Design the fixed axle on which a belt's return pulley turns. It stands out from one side only of a small aluminium slide. z = 0 is the slide's face.

- Slide: 20 mm thick, with an M12 thread right through, square to its face.
- Pulley: sits from z 36 to z 68 on two bearings of 12 mm bore, 8 mm wide, one at each end. The inner rings are 17 mm across outside; the outer rings turn.
- Bearings: they must slide on by hand, and be held with 0.2 mm of end play.
- Load: up to 1,650 N sideways, at z 52.
- It must be tightened firmly with the pulley off, and come out again for service.
- 60 a year, used indoors.

The load has a long lever: 1,650 N at 52 mm is 86 N m at the slide. An M12 thread can't take that in bending, so a 30 mm collar pressed on the slide's face does. About 20 kN of clamping keeps that joint closed, which puts some 290 MPa in the 9.4 mm relief behind the thread. That calls for steel, turned and blackened. Tightening adds some 140 MPa of torsion there, which together makes about 380 MPa. Plain C45 bar of this size yields at about 305 MPa, so in that steel the relief would stretch before the joint is tight. The axle is therefore turned from 42CrMo4 bar, bought quenched and tempered, which yields at 750 MPa, about twice what the relief carries. A 10.5 mm cross hole takes a tommy bar for tightening.

The bearing seat is 11.98 mm, a sliding fit, since these rings stand still. Each bearing carries 825 N, so bending at the seat's root is 825 x (4 + 28) = 26 N m, or 156 MPa.

Before the seat stands a 16 mm shoulder, smaller than the 17 mm inner ring, so it touches nothing that turns. The seat ends at 68.2 mm, where an M5 thread takes a screw and washer. They stop on the axle's end and leave the bearings their 0.2 mm.

The model, in build123d:

```python
"""Idler axle, turned from 42CrMo4 bar, quenched and tempered: plain C45 would yield in the relief behind the thread."""

import math
from typing import NamedTuple
from build123d import *

RIGHT = (1, 0, 0)
UP = (0, 0, 1)
IDLER_BEARING = (12, 28, 8, 17.1)
RING_PLAY, BEARING_FLOAT = 0.02, 0.2  # play of the inner rings, which stand still: on their seat, and along the axis
PULLEY_Z = (36, 68)
AXLE_D, AXLE_THREAD = 30, 12
PITCH = {2: 0.4, 3: 0.5, 4: 0.7, 5: 0.8, 6: 1, 8: 1.25, 10: 1.5, 12: 1.75, 20: 2.5}
POINT = 0.3  # of its diameter, the length of a drill's point
BASED = (Align.CENTER, Align.CENTER, Align.MIN)


def frame(at, z=UP, x=None):
    return Plane(at, x_dir=x, z_dir=z).location


def point(place, p):
    return tuple((place * Pos(*p)).position)


def way_of(place, way):
    return tuple(Vector(point(place, way)) - place.position)


def along(p, way, distance):
    return tuple(Vector(p) + Vector(way) * distance)


class Row(NamedTuple):
    """Screws or dowels of one size: the way that their heads look, what they pass before the thread, and their seats."""

    kind: str
    d: int
    length: int
    grip: float
    way: tuple
    seats: list

    def on(self, *places):
        return self._replace(way=way_of(places[0], self.way), seats=[point(place, s) for place in places for s in self.seats])

    def over(self, washer):
        return self._replace(grip=self.grip + washer[2], seats=[along(s, self.way, washer[2]) for s in self.seats])


CAP = "Cap screw"
DOWEL = "Dowel"
AXLE_END = PULLEY_Z[1] + BEARING_FLOAT
AXLE_SCREW = Row(CAP, 5, 12, 1.2, UP, [(0, 0, AXLE_END + 1.2)])


def holes(seats, way, d, depth, start=0):
    """Holes that go down from seats which look along the way."""
    with Locations(*(frame(along(seat, way, -start - depth), way) for seat in seats)):
        Cylinder(d / 2, depth, align=BASED, mode=Mode.SUBTRACT)


def blind_holes(seats, way, d, depth, start=0):
    """Holes that end in the drill's point."""
    holes(seats, way, d, depth, start)
    with Locations(*(frame(along(seat, way, -start - depth - POINT * d), way) for seat in seats)):
        Cone(0, d / 2, POINT * d, align=BASED, mode=Mode.SUBTRACT)


def thread_holes(seats, way, d, depth, start=0, pitch=None):
    """Tapped holes, with the tap drill's run-out below the thread."""
    pitch = pitch or PITCH[d]
    holes(seats, way, d, depth, start)
    blind_holes(seats, way, round(d - pitch, 1), 3 * pitch, start + depth)


def thread_depth(row):
    return row.length - row.grip + math.ceil(1.5 * PITCH[row.d])


def tapped(*rows, through=None):
    for row in rows:
        if through:
            holes(row.seats, row.way, row.d, through, row.grip)
        elif row.kind == DOWEL:
            blind_holes(row.seats, row.way, row.d, row.length - row.grip + 3, row.grip)
        else:
            thread_holes(row.seats, row.way, row.d, thread_depth(row), row.grip)


def turned(profile, mode=Mode.ADD):
    """A half section of (radius, z) revolved about z; a third number is the radius of the arc that ends there."""
    with BuildSketch(Plane.XZ) as section:
        with BuildLine():
            for a, b in zip(profile, profile[1:] + profile[:1]):
                RadiusArc(a[:2], b[:2], -b[2]) if len(b) > 2 else Line(a[:2], b)
        make_face()
    revolve(section.sketch, Axis.Z, mode=mode)


def solid_profile(outside):
    return [(0, outside[0][1]), *outside, (0, outside[-1][1])]


AXLE_SEAT, AXLE_SHOULDER = (IDLER_BEARING[0] - RING_PLAY) / 2, PULLEY_Z[0] - 3
AXLE_OUTSIDE = [
    (AXLE_THREAD / 2 - 1.2, -18), (AXLE_THREAD / 2, -16.8), (AXLE_THREAD / 2, -3), (AXLE_THREAD / 2 - 1.3, -3), (AXLE_THREAD / 2 - 1.3, 0),
    (AXLE_D / 2, 0), (AXLE_D / 2, AXLE_SHOULDER - 4), (AXLE_D / 2 - 4, AXLE_SHOULDER), (8, AXLE_SHOULDER), (8, PULLEY_Z[0]),
    (AXLE_SEAT, PULLEY_Z[0]), (AXLE_SEAT, AXLE_END - 0.5), (AXLE_SEAT - 0.5, AXLE_END),
]

with BuildPart() as axle:
    turned(solid_profile(AXLE_OUTSIDE))
    holes([(AXLE_D / 2, 0, 15)], RIGHT, 10.5, AXLE_D)  # for a tommy bar of 10
    tapped(AXLE_SCREW)

result = axle.part
```
